We need 1,000 screws a year for a hand book press. All heights are from the screw's lowest face.

That face turns on a hardened washer, 20 mm inside and 35 mm outside, and its friction should help to keep the press shut. A ring drops over the screw from above and lifts on a foot at the bottom: bore 25 mm, socket 31 mm wide, ceiling 6.5 mm up, top 16.3 mm up. Leave 0.3 to 1 mm of end play.

The brass nut is two-start Tr24 × 8 (P4), right hand, bore 20 mm. It spans 114 to 165 mm with the press shut and 46 to 97 mm open, and is fitted over the top end.

On top sits a handle hub, 34 mm high with a 14.1 mm square hole, then a 4 mm washer and an M12 nut 12 mm high. The hub must clear the brass nut.

Worst loads: 17 kN thrust, 62 N·m, or 7 kN acting 50 mm off the axis.

The off-axis load decides the steel: 7 kN × 50 mm on the 19.5 mm thread core gives about 480 MPa. I choose 42CrMo4 bar, bought quenched and tempered, then turned and blackened.

The foot is a button 30 mm across and 6 mm thick, which leaves 0.5 mm of end play. Its width puts the friction at a radius of 12.4 mm, enough to back up a steep thread.

The thread runs from 22 mm to a shoulder at 172 mm, so the nut is fully engaged at both ends of travel and the hub stays 7 mm above it. Above the shoulder is a 14 mm square with corners turned to 18.4 mm, so that the nut slips over. At 62 N·m the square sees 62,000 / (0.208 × 14³) = 109 MPa.

The square is 31 mm long, 3 mm shorter than the hub, so the top nut clamps the hub and not the square. A relief and an M12 thread finish the end at 223.5 mm.

CAD program (FreeCAD, mm):

```python
"""Screw."""

import math
import FreeCAD as App
import Part
from FreeCAD import Vector

SCREW_D, PITCH, STARTS, FLANK = 24, 4, 2, 15
LEAD = PITCH * STARTS
SCREW_ROOT, SCREW_TIP = 19.5, 1.4  # diameter and width at the bottom of the groove
FOOT_D, FOOT_H, FOOT_CHAMFER = 30, 6, 0.5  # button foot, whose friction on the thrust disc helps to hold the steep thread
THREAD_FROM, SHOULDER, SCREW_L = 22, 172, 223.5  # the thread's run-out is drawn square
SQUARE, SQUARE_D, SQUARE_L = 14, 18.4, 31
TOP_D = 12
TOP_RELIEF_D = 9.4
TOP_RELIEF = 4
TOP_CHAMFER = 1.3


def fine_helix(pitch, height, radius, refinement=1000):
    """A helix whose approximation error is reduced by the refinement."""
    helix = Part.makeHelix(pitch * refinement, height * refinement, radius * refinement)
    helix.scale(1 / refinement)
    return helix


def thread_grooves(root_d, open_d, tip, start, turns):
    """The grooves of the working thread, turn by turn, from start upward."""
    mouth = tip + abs(open_d - root_d) * math.tan(math.radians(FLANK))
    corners = [
        Vector(root_d / 2, 0, -tip / 2),
        Vector(open_d / 2, 0, -mouth / 2),
        Vector(open_d / 2, 0, mouth / 2),
        Vector(root_d / 2, 0, tip / 2),
    ]
    profile = Part.makePolygon(corners + corners[:1])
    turn = fine_helix(LEAD, LEAD, root_d / 2).makePipeShell([profile], True, True)
    return [
        turn.rotated(Vector(0, 0, 0), Vector(0, 0, 1), 360 / STARTS * s).translated(Vector(0, 0, start + k * LEAD))
        for k in range(turns)
        for s in range(STARTS)
    ]


neck = SHOULDER + SQUARE_L
foot = Part.makeCylinder(FOOT_D / 2, FOOT_H)
foot = foot.makeChamfer(FOOT_CHAMFER, [foot.Edges[2]])  # bottom edge
shank = Part.makeCylinder(SCREW_D / 2, SHOULDER - FOOT_H, Vector(0, 0, FOOT_H))
shank = shank.makeChamfer(1, [shank.Edges[0]])  # top edge
blank = foot.fuse(shank)
grooves = thread_grooves(SCREW_ROOT, SCREW_D + 1, SCREW_TIP, THREAD_FROM, (SHOULDER - THREAD_FROM) // LEAD + 1)
screw = blank.cut(grooves)

# Square drive
drive = Part.makeBox(SQUARE, SQUARE, SQUARE_L, Vector(-SQUARE / 2, -SQUARE / 2, SHOULDER)).common(
    Part.makeCylinder(SQUARE_D / 2, SQUARE_L, Vector(0, 0, SHOULDER))
)

# Thread for the handle nut
relief = Part.makeCylinder(TOP_RELIEF_D / 2, TOP_RELIEF, Vector(0, 0, neck))
top = Part.makeCylinder(TOP_D / 2, SCREW_L - neck - TOP_RELIEF, Vector(0, 0, neck + TOP_RELIEF))
top = top.makeChamfer(TOP_CHAMFER, [top.Edges[0]])  # top edge

result = screw.fuse(drive.multiFuse([relief, top]))
Part.show(result)
```
